The motor of a vacuum pump turns a brittle ring magnet at 51,600 rpm. It needs a holder that fixes it to the shaft and keeps it together if it cracks. Build rate: 1,500 a year.

Measure downward from the shaft collar's lower face, against which the holder is clamped.

- Shaft: ground seat, 9.51 mm diameter.
- Magnet: samarium-cobalt, 17 mm outside, 10 mm inside, 14 mm long, 17 g, poles across the diameter. It must lie from 10 to 24 mm, level with the motor core.
- Core bore: 19.6 mm. The holder passes through it at assembly, and in a knock the spindle can shift 0.33 mm sideways there.
- A balance ring, 18.6 mm outside and hollow to 9.5 mm, is pressed up against the holder at 24.5 mm by an M6 shaft nut.
- The field must reach the core. Fore-vacuum.

A cup open at the bottom suits this: the magnet is bonded in from below, and the balance ring closes it. It is turned from 304 stainless, which is practically non-magnetic and lets the field through.

The outside is 18.6 mm, leaving 0.5 mm to the core, more than the 0.33 mm of a knock. The pocket is 17.04 mm wide and 14.5 mm deep, so the wall is 0.78 mm and the magnet sits 0.5 mm inside the rim. The nut's force therefore bypasses the magnet. It runs down a wall section of 44 mm², over twice that of the M6 thread.

If the magnet cracks, the wall carries it: 0.017 kg × 5,404² × 0.0069 m / 2π = 545 N over 10.9 mm², or 50 MPa. Its own spin adds 18 MPa. 304 yields at about 205 MPa.

Above the pocket, 10 mm of solid metal with a 9.5 mm bore grips the shaft by a 0.01 mm shrink fit. I estimate 185 MPa at that bore, a thin margin, so bore and seat must be matched closely.

CAD program (OpenSCAD, mm):

```openscad
// Magnet can. z points up; the shaft collar's lower face is at z = 67 (CAN_TOP).

$fn = 96;

EDGE = 0.5;  // the rim lies this far below the magnet
CORE_Z = 43;
BELL_Z = 134;
BEARING_Z = [79, 116];
BEARING_W = 6;
RACE_TOP = BEARING_Z[1] + BEARING_W;
COLLAR_H = BELL_Z - RACE_TOP;
CORE_H = 14;
MAGNET_R = 8.5;
CAN_R = 9.3;
CAN_Z = CORE_Z - EDGE;
CAN_TOP = BEARING_Z[0] - COLLAR_H;
HUB_R = 4.75;
CAN_POCKET = [MAGNET_R + 0.02, CORE_Z + CORE_H];  // radius, top
eps = 0.01;

module ring(r0, r1, z0, z1) {
    rotate_extrude()
        translate([r0, z0])
            square([r1 - r0, z1 - z0]);
}

difference() {
    ring(HUB_R, CAN_R, CAN_Z, CAN_TOP);
    ring(0, CAN_POCKET[0], CAN_Z - eps, CAN_POCKET[1]);
}
```
